- Soft rim for the eyepiece of a camera finder: shades the eye, and protects spectacles and brow.
- Fits a plastic barrel, 18.8 wide and 14.8 high with 2.9 mm corners, that stands 3.5 mm out of the housing's rear wall.
- On its top and bottom the barrel has a barb 6 wide, 1.6 long and 0.6 high, flush with its end.
- The lens in the barrel is 16 x 12 mm; keep its view free. The pupil sits about 10 mm behind the rim.
- Must stay on when the camera is pulled from a bag, yet come off by hand for replacement.
- Skin, sweat, sun and cold.
- Quantity: 10,000 a year.

Sun and sweat rule out natural rubber, which cracks, so the cup is EPDM, compression moulded. Its sleeve is 0.3 mm smaller than the barrel on every side and grips by stretch. Two pockets inside take the barbs with 0.1 mm to spare, so a pull has to stretch the rubber over them first. They are shallow enough to strip from the mould without moving cores.

The sleeve's wall is 2 mm. Behind the barrel the cup flares to 30 x 24 mm with 8 mm corners, and the hollow inside leaves a soft rim 2 mm wide. An inner web, 1.2 mm thick, rests on the barrel's end and sets how far the cup goes on. Its opening is 16.6 x 12.6 mm, just larger than the lens.

The rim ends only 3 mm behind the barrel, because every millimetre added there would move the eye back and cut the edges of the picture.

The part in CadQuery (millimetres):

```python
"""Eyecup. The origin lies on the barrel's axis, 123 mm ahead of the housing's rear wall; y runs toward the eye, z up."""

import cadquery as cq

WALL = 1.5
TAIL_END = 123
PLAY = 0.1
LENS_W = 16
LENS_H = 12
LENS_R = 1.5
CELL_END = 126.5
CUP_Y, CUP_END, CUP_W, CUP_H, BARB_W, BARB_L, BARB_H = TAIL_END + 0.3, 129.5, 30, 24, 6, 1.6, 0.6


def across(y):
    """The upright plane at y, facing away from the eye."""
    return cq.Workplane("XZ", origin=(0, y, 0))


def rounded_rect(width, height, radius):
    return cq.Sketch().rect(width, height).vertices().fillet(radius)


def lens_section(grow=0):
    return rounded_rect(LENS_W + 2 * grow, LENS_H + 2 * grow, LENS_R + grow)


def eyepiece_section(grow=0):
    return lens_section(WALL + grow)


def barbs(grow=0):
    """The two barbs on the barrel that keep the eyecup."""
    foot, crest = LENS_H / 2 + WALL - 0.5, LENS_H / 2 + WALL - PLAY + BARB_H + grow
    return (
        cq.Workplane("YZ")
        .polyline([
            (CELL_END - BARB_L - grow, foot),
            (CELL_END, foot),
            (CELL_END, crest - BARB_H),
            (CELL_END - BARB_L + 0.6, crest),
            (CELL_END - BARB_L - grow, crest),
        ])
        .close()
        .extrude(BARB_W / 2 + grow, both=True)
        .mirror("XY", union=True)
    )


def flare(inset, y):
    """The flared body from y to the rim of the cup, drawn in by inset."""
    rim = rounded_rect(CUP_W - 2 * inset, CUP_H - 2 * inset, 8 - inset)
    return (
        across(y)
        .placeSketch(
            eyepiece_section(grip + wall - inset / 2),
            rim.moved(cq.Location((0, 0, y - CUP_END))),
        )
        .loft(ruled=True)
    )


grip, wall = -0.4, 2
cup = (
    across(CUP_Y)
    .placeSketch(eyepiece_section(grip + wall))
    .extrude(CUP_Y - CELL_END)
    .union(flare(0, CELL_END))
    .cut(flare(wall, CELL_END + 1.2))
    .cut(across(CUP_Y).placeSketch(eyepiece_section(grip)).extrude(CUP_Y - CELL_END))
    .cut(barbs(PLAY))
    .cut(across(CUP_Y).placeSketch(lens_section(0.3)).extrude(CUP_Y - CUP_END))
)

result = cup
```
